Line and neutral each need one of these in a C14 plug, so 400,000 a year.

Datum: the plug's mouth, x = 0, on the pin's own axis.

- The blade is fixed by IEC 60320: 2 x 4 mm, standing 12 mm out of a recess floor at x = 17.
- Rigid plastic is moulded round the pin from x = 17 to 20 and must hold it against push and pull. The outlet's contacts drag on the three pins with up to 50 N together, so allow 17 N here.
- From behind comes a stranded core on the same axis: 1.5 mm² of copper, about 1.6 mm thick, stripped for 4 mm. Its insulation is 2.8 mm thick and ends at x = 25.5.

It carries 10 A in 45 °C air, and the blade must stay smooth over many pluggings. The joint to the core may not be soldered.

Brass C260 conducts well and can be cold formed, which suits 400,000 pieces: the pin is headed from wire without machining. Nickel plating gives the blade a hard, smooth surface.

The tip tapers over 1.8 mm to lead into the outlet's contact. At x = 18 a collar, 4.8 mm across and 1 mm thick, is buried in the plastic. It offers about 10 mm² on each side, so 17 N makes 1.7 MPa.

Behind the collar a barrel of 3.2 mm has a bore of 1.9 mm, 4 mm deep. That takes the stripped strands and is only about two bores deep, which a heading punch can reach. A small funnel at its mouth gathers the strands. The crimp squeezes 2 mm of the barrel until the bore is 1.25 mm across. That leaves 1.23 mm² for 1.5 mm² of copper, so the strands are pressed tight.

The part in CadQuery (millimetres):

```python
"""Pin."""

import math
import cadquery as cq

PLAY = 0.1
PIN_T = 2
PIN_W = 4
PIN_L = 12
RECESS_L = 17
STRIP_L = 4
TIP_D, TIP_L, COLLAR_X, COLLAR_D, COLLAR_L = 1.2, 1.8, 18, 4.8, 1
CRIMP_D, CRIMP_END, CRIMP_BORE, CRIMP_LEAD, SQUEEZE_X, SQUEEZE_END, SQUEEZE_BORE = 3.2, 25.5, 1.9, 0.25, 22.6, 24.6, 1.25


def pin_profile(reach, crimped):
    """Radius and x round a pin, from its tip to the bottom of its barrel, which the crimp closes to 1.25 mm across."""
    tip, blade, collar = RECESS_L - reach, (math.hypot(PIN_T, PIN_W) + PLAY) / 2, COLLAR_X + COLLAR_L

    def waist(d, shut):
        return [(d / 2, SQUEEZE_X - CRIMP_LEAD), (shut / 2, SQUEEZE_X), (shut / 2, SQUEEZE_END), (d / 2, SQUEEZE_END + CRIMP_LEAD)] if crimped else []

    return [(0, tip), (TIP_D / 2, tip), (blade, tip + TIP_L), (blade, COLLAR_X), (COLLAR_D / 2, COLLAR_X), (COLLAR_D / 2, collar), (CRIMP_D / 2, collar),
            *waist(CRIMP_D, math.sqrt(CRIMP_D ** 2 - CRIMP_BORE ** 2 + SQUEEZE_BORE ** 2)), (CRIMP_D / 2, CRIMP_END),
            (CRIMP_BORE / 2 + CRIMP_LEAD, CRIMP_END), (CRIMP_BORE / 2, CRIMP_END - 2 * CRIMP_LEAD), *reversed(waist(CRIMP_BORE, SQUEEZE_BORE)),
            (CRIMP_BORE / 2, CRIMP_END - STRIP_L), (0, CRIMP_END - STRIP_L)]


def make_pin(reach, crimped=True):
    """IEC 60320 C14 pin, 2 x 4."""
    around_blade = cq.Workplane("YZ").circle(COLLAR_D).rect(PIN_T, PIN_W).extrude(COLLAR_X)
    return (
        cq.Workplane("XY")
        .polyline([(x, r) for r, x in pin_profile(reach, crimped)])
        .close()
        .revolve(360, (0, 0, 0), (1, 0, 0))
        .cut(around_blade)
    )


result = make_pin(PIN_L)
```
